Grit on a grease nipple gets pumped into the bearing with the next filling. Cover the nipple, and let a fitter pull the cover off by hand without losing it. Heights are from the flat boss that the nipple is screwed into.

- M6 thread below the hexagon; its underside stops 0.8 mm above the boss.
- Hexagon 7 mm across flats, from 0.8 to 3.8 mm.
- Neck 4.9 mm in diameter, from 5.2 to 6.6 mm.
- Round head 6.5 mm in diameter, from 7.6 to 8.7 mm, narrowing to the tip at 11.3 mm.
- The nipple's taper thread seals and locks by itself, so nothing need be clamped under the hexagon.
- Outdoors, -20 to 80 °C; 60,000 a year.

Soft LDPE can snap over the head and also bend as a hinge, so cap, strap and keeper are one moulding with walls of 0.8 mm.

The keeper ring lies in the gap under the hexagon. Its 6.8 mm bore passes the thread but not the 7 mm flats, so it can't come off while the nipple is in. A 2.5 mm wide strap, moulded in a bow, joins it to the cap. A short tail stands out from the ring.

The cap rests on the hexagon. Its bore narrows slightly toward the roof and clears the head by about 0.11 mm all round. Three nubs inside, each 24 degrees long, reach in to 6.25 mm diameter and catch under the 6.5 mm head. With gaps between them the wall only has to bend, where a full bead would have to stretch; this also lets the cap strip off its core. A 9.2 mm rim at the top gives the fingers a hold.

CAD program (OpenSCAD, mm):

```openscad
// Nipple cap. Cap, strap and keeper ring in one. The strap is moulded in its fitted bow and not flat

$fn = 96;

NIPPLE_HEX = 3;
CAP_D = 8.4;
CAP_H = 8.4;
CAP_WALL = 0.8;
CAP_RIM_D = 9.2;
CAP_Z = CAP_WALL + NIPPLE_HEX;  // the cap stands on the hexagon, its keeper ring lies under it
NUBS = 3;  // they snap under the nipple's head
NUB_D = 6.25;
NUB_Z = 3.4;
NUB_ARC = 24;
STRAP_L = 12;
STRAP_W = 2.5;
TAB_L = 5;
TAB_W = 2.6;
TAB_ANGLE = -17;

out = CAP_D / 2;
bore = CAP_D / 2 - CAP_WALL;
top = CAP_Z + CAP_H;
taper = 0.07;
roof = top - CAP_WALL;
nub = CAP_Z + NUB_Z;

module slot(length, height) {
    hull()
        for (x = [-length / 2, length / 2])
            translate([x, 0]) circle(d = height);
}

module strap() {
    translate([0, 0, (CAP_Z + CAP_WALL) / 2])
        rotate([90, 0, 0])
            linear_extrude(STRAP_W, center = true)
                difference() {
                    slot(2 * STRAP_L, CAP_Z + CAP_WALL);
                    slot(2 * STRAP_L, NIPPLE_HEX);
                    translate([CAP_WALL / 2 - out, -CAP_Z])
                        square([2 * STRAP_L, 2 * CAP_Z]);
                }
}

// keeper ring and its tail
module keeper() {
    linear_extrude(CAP_WALL)
        difference() {
            union() {
                rotate(TAB_ANGLE)
                    offset(r = CAP_WALL / 2) offset(delta = -CAP_WALL / 2)
                        polygon([
                            [bore, -TAB_W / 2],
                            [bore + TAB_L, -CAP_WALL / 2],
                            [bore + TAB_L, CAP_WALL / 2],
                            [bore, TAB_W / 2]
                        ]);
                circle(out);
            }
            circle(bore);
        }
}

// the tapered bore runs on below the cap, so that only its corner at the roof is rounded
module cavity() {
    low = 2 * CAP_Z - roof;
    offset(r = CAP_WALL / 2) offset(delta = -CAP_WALL / 2)
        polygon([
            [-bore, low],
            [bore + taper, low],
            [bore - taper, roof],
            [-bore, roof]
        ]);
}

module shell() {
    rotate_extrude()
        difference() {
            polygon([
                [0, CAP_Z],
                [out, CAP_Z],
                [out, roof],
                [CAP_RIM_D / 2, roof],
                [CAP_RIM_D / 2 - taper, top],
                [0, top]
            ]);
            cavity();
        }
}

// the wall bends between the nubs, and needn't stretch
module nubs() {
    for (i = [0 : NUBS - 1])
        rotate(i * 360 / NUBS)
            rotate_extrude(angle = NUB_ARC)
                polygon([
                    [NUB_D / 2, nub],
                    [bore, nub - CAP_WALL],
                    [bore + taper, nub],
                    [bore, nub + CAP_WALL / 2]
                ]);
}

union() {
    strap();
    keeper();
    shell();
    nubs();
}
```
